A toy robot's body tilts on a single bolt that runs through both legs and the column between them. Measured from the figure's middle plane, the column's sides are at ±12.8 mm, the legs' outer faces at ±16.1 mm and the wheels' inner faces at ±24.6 mm; all holes are 13.8 mm, and the bolt takes a nut 6 mm thick, 17 mm across flats, with a right-handed thread 13 mm outside, 11 mm at the root and 3 mm pitch. The wheels must turn free although they float 0.3 mm and the legs bend by about 1 mm when a child leans on the toy with 50 N; 100,000 bolts a year are moulded, without unscrewing cores.

There are 8.5 mm between leg and wheel on each side, and the wheels come more than 1 mm closer under load. A hexagon head 6.3 mm high, without a flange, leaves 2.2 mm. At the other end the stack is 32.2 mm of legs and column plus a 6 mm nut, so a 38.7 mm shank shows 0.5 mm of tip and leaves 2.0 mm.

The body has to swing smoothly, so the first 30.5 mm of the shank are plain, 13.5 mm across, through the column and into the second leg. Only the end is threaded.

It is ABS, from a mould split along the shank, which frees the thread without turning. One core for the full length would be a thin, hot pin, so two cores enter from the ends and leave a 2 mm web between them. The head has a cross slot and the tip a shallow single slot.

The model, in build123d:

```python
"""Hip bolt. The underside of its head is z = 0, on a leg's outer face, 16.1 mm from the figure's middle plane; the shank points down."""

from functools import cache
from math import radians, tan
from build123d import *

HOLE_D = 13.8
WALL = 2
DRAFT = 0.6
LEAD_IN = 0.4  # chamfer of the tip
THREAD_D = 13
ROOT_D = 11
LEAD = 3
CREST_W = 0.7
FLANK = 0.4  # slope of each flank
RIDGE_SINK = 0.25  # the ridge's foot lies this far within its shank or bore
RUN_IN = 1.25  # from a bolt's tip to the start of its ridge
HEX_AF = 17
HEX_CORNER_R = 1
HEX_EDGE_R = 0.6
FLANGE_D = 22
FLANGE_H = 1.2
WASHER_FACE_H = 0.5  # under a head with no flange
SOCKET_D = 13
SOCKET_FLOOR = 2.6
CROSS_L, CROSS_W, CROSS_DEEP = 10, 2.2, 1.8  # cross slot for the set's screwdriver
CORE_D = 7.2
TIP_SLOT_W, TIP_SLOT_DEEP = 1.8, 0.8
JOURNAL_ROOT = 0.6  # chamfer under a square shoulder, which this bolt doesn't have
HIP_BOLT_L = 38.7  # its tip stands 0.5 out of the nut, and clears the tyre when the legs bend under a child's lean
HIP_HEAD_H = 6.3
HIP_SHANK_D, HIP_SHANK_L = 13.5, 30.5  # plain through the first leg and the column, and 1.6 into the second leg
NUT_MOUTH_D = 13.9


def lean(length, angle=DRAFT):
    return length * tan(radians(angle))


def section(*corners, rounds=(), plane=Plane.XZ):
    """A closed outline; rounds gives (corner number, radius)."""
    with BuildSketch(plane) as outline:
        Polygon(*corners, align=None)
        for number, radius in rounds:
            fillet(outline.vertices().sort_by_distance(Vector(corners[number]))[0], radius)
    return outline.sketch


@cache
def ridge(foot_d, crest_d, angle):
    """A length of thread ridge that starts on +X at z = 0."""
    crest = crest_d / 2
    foot = foot_d / 2 + (RIDGE_SINK if foot_d > crest_d else -RIDGE_SINK)
    half = CREST_W / 2 + FLANK * abs(foot - crest)
    with BuildPart() as coil:
        with BuildLine() as path:
            Helix(LEAD, LEAD * angle / 360, foot)
        sweep(section((foot, -half), (crest, -CREST_W / 2), (crest, CREST_W / 2), (foot, half)), path.wire(), is_frenet=True)
    return coil.part


def shank_turns(length, collar):
    """The turns of a shank that points down from z = 0; the last runs into the collar."""
    count = int((length - RUN_IN - collar + LEAD / 2) / LEAD)
    return [Pos(0, 0, RUN_IN - length + k * LEAD) * Rot(0, 0, 90) * ridge(ROOT_D, THREAD_D, 360) for k in range(count)]


def hexagon(z, turn=0):
    with BuildSketch(Plane.XY.offset(z)) as outline:
        RegularPolygon(HEX_AF / 2, 6, major_radius=False, rotation=turn)
        fillet(outline.vertices(), HEX_CORNER_R)
    return outline.sketch


def tip(z, inward):
    """Corners of a shank's chamfered, slightly pointed end, from the axis outward."""
    r, rise = ROOT_D / 2, lean(ROOT_D / 2)
    return (0, z), (r - LEAD_IN, z + inward * rise), (r, z + inward * LEAD_IN)


def core_hole(mouth, floor):
    narrow = CORE_D / 2 - lean(abs(mouth - floor))
    return section((0, mouth), (CORE_D / 2, mouth), (narrow, floor), (0, floor), rounds=[(2, 1)])


length = HIP_BOLT_L
collar = HIP_SHANK_L
collar_d = HIP_SHANK_D
head_h = HIP_HEAD_H
flanged = False
hex_turn = 0
open_tip = True

seat_r, seat_h = (FLANGE_D / 2, FLANGE_H) if flanged else ((HEX_AF - 1) / 2, WASHER_FACE_H)
root_r, collar_r = ROOT_D / 2, collar_d / 2
if collar_d > NUT_MOUTH_D:
    run_out = [(root_r, -collar - JOURNAL_ROOT), (root_r + JOURNAL_ROOT, -collar)]
else:
    run_out = [(root_r, root_r - collar_r - collar)]
shank = [*tip(-length, 1), *run_out, (collar_r, -collar), (collar_r, 0)]
seat = [(seat_r, lean(seat_r - collar_r)), (seat_r, seat_h), (0, seat_h)]
with BuildPart() as part:
    extrude(hexagon(seat_h, hex_turn), head_h - seat_h, taper=DRAFT)
    fillet(part.edges().group_by(Axis.Z)[-1], HEX_EDGE_R)
    revolve(section(*shank, *seat, rounds=[(len(shank), 0.4), (len(shank) + 1, 0.5)][:1 + flanged]), Axis.Z)
    socket_r = SOCKET_D / 2
    revolve(section((0, head_h), (socket_r + 0.3, head_h), (socket_r, head_h - 0.3), (socket_r - lean(head_h), SOCKET_FLOOR), (0, SOCKET_FLOOR), rounds=[(3, 0.8)]), Axis.Z, mode=Mode.SUBTRACT)
    with BuildSketch(Plane.XY.offset(SOCKET_FLOOR)):
        for turn in (0, 90):
            RectangleRounded(CROSS_L, CROSS_W, 0.5, rotation=turn + hex_turn)
    extrude(amount=-CROSS_DEEP, mode=Mode.SUBTRACT)
    if open_tip:
        revolve(core_hole(SOCKET_FLOOR, (WALL - length) / 2), Axis.Z, mode=Mode.SUBTRACT)
        revolve(core_hole(-length, -(WALL + length) / 2), Axis.Z, mode=Mode.SUBTRACT)
    else:
        revolve(core_hole(SOCKET_FLOOR, WALL - length), Axis.Z, mode=Mode.SUBTRACT)
    for turn in shank_turns(length, collar):
        add(turn)
    if open_tip:
        with Locations((0, 0, -length)):
            Box(TIP_SLOT_W, HOLE_D, 2 * TIP_SLOT_DEEP, mode=Mode.SUBTRACT)

result = part.part
```
